Each knee of a small robot leg turns on a pin fixed in a plastic link. There are four knees a robot, so 200 pins a year.

Datum: the link's joint face, z toward the bearings; in mm.

- The link has a web from z −4 to −1 with a 9.0 hole. Behind it is a 16 recess, 2.5 deep, in which a 1 mm cap must also fit flush.
- A loose collar, 15.8 outside and 8.1 bore, stands on the web's front and reaches z 1.
- Two ball bearings of 8 bore, with a spacer between them, fill z 1 to 13.6.
- An M4 × 8 screw with a nylon patch and a 1 mm washer closes the stack from the far end, at 0.8 N m over the patch's drag. The pin must not turn with it.
- Load: up to 145 N across the axis, and 1.8 N m of bending at z 0.
- The plastic creeps, so the clamp must stay adjustable from the screw's side.

The pin has to clamp a soft web and carry a bearing stack with the same screw. I turn it from 6061-T6 and put it in from the back, so that its head pulls against the web.

The head is 15.8 × 1.5 mm, which leaves 1 mm for the cap. At 0.8 N m over the patch's drag the screw gives about 1000 N, or 9 MPa under the head. Head and collar faces each hold about 2.6 N m before an edge lifts, so some preload can be lost to creep.

A knurled root of 9.05 mm presses into the 9 mm hole and stops rotation. It is 2.7 mm long, so it ends 0.3 mm short of the collar and never blocks the clamp.

The journal is 7.99 mm. At z 0 it is solid: 1.8 N m over 50 mm³ is 36 MPa. It ends at z 13.1, 0.5 mm below the bearing's face, so the washer bears on the ring.

The model, in FreeCAD:

```python
"""Knee pin. Journal for two F688 bearings; origin on the upper link's joint face. It goes in from the link's back, and the knee screw draws its head and the collar
onto the link. The knurled root centres it and keeps it from turning with the screw."""

import FreeCAD as App
import Part
from FreeCAD import Vector

M4_TAP_DRILL, M4_THREAD_L, M4_DRILL_L = 3.3, 9, 10.5
LEAD_IN, EDGE = 0.3, 0.5
BEARING_BORE = 8
RING_FLANGE_T = 1.1
JOURNAL_D = BEARING_BORE - 0.01
UPPER_T = 6.5
KNEE_BOSS_L, COLLAR_T = 11.5, 1
KNEE_STACK = KNEE_BOSS_L + RING_FLANGE_T  # two bearings and their spacer
CLAMP_GAP = 0.5  # a journal ends short of its bearing's face
KNEE_SEAT_D, COLLAR_SINK, CAP_T = 16, 1, 1  # seats in both faces of an upper link
PIN_HEAD_D, PIN_HEAD_T = KNEE_SEAT_D - 0.2, 1.5  # collar and cap have this diameter too
KNEE_WEB = UPPER_T - COLLAR_SINK - PIN_HEAD_T - CAP_T  # what head and collar clamp
HEAD_Z = -COLLAR_SINK - KNEE_WEB  # the head's seat, from the joint face
PIN_L = COLLAR_T + KNEE_STACK - CLAMP_GAP  # from the joint face
ROOT_HOLE = 9  # reamed
ROOT_D, ROOT_L = ROOT_HOLE + 0.05, KNEE_WEB - 0.3  # the knee pin's knurled root ends short of the collar


def rim(part, z, radius):
    """The round edges of that radius at height z."""
    return [e for e in part.Edges if isinstance(e.Curve, Part.Circle) and abs(e.Curve.Radius - radius) < 1e-4 and abs(e.Curve.Center.z - z) < 1e-4]


head = Part.makeCylinder(PIN_HEAD_D / 2, PIN_HEAD_T, Vector(0, 0, HEAD_Z - PIN_HEAD_T))
root = Part.makeCylinder(ROOT_D / 2, ROOT_L, Vector(0, 0, HEAD_Z))
journal = Part.makeCylinder(JOURNAL_D / 2, PIN_L - HEAD_Z, Vector(0, 0, HEAD_Z))
pin = head.multiFuse([root, journal]).removeSplitter()
pin = pin.makeChamfer(EDGE, rim(pin, PIN_L, JOURNAL_D / 2))
pin = pin.makeChamfer(LEAD_IN, rim(pin, HEAD_Z + ROOT_L, ROOT_D / 2) + rim(pin, HEAD_Z, PIN_HEAD_D / 2))

# M4
drill = Part.makeCylinder(M4_TAP_DRILL / 2, M4_DRILL_L, Vector(0, 0, PIN_L - M4_DRILL_L))
thread = Part.makeCylinder(4 / 2, M4_THREAD_L, Vector(0, 0, PIN_L - M4_THREAD_L))
pin = pin.cut(drill.fuse(thread)).removeSplitter()

result = pin
Part.show(result)
```
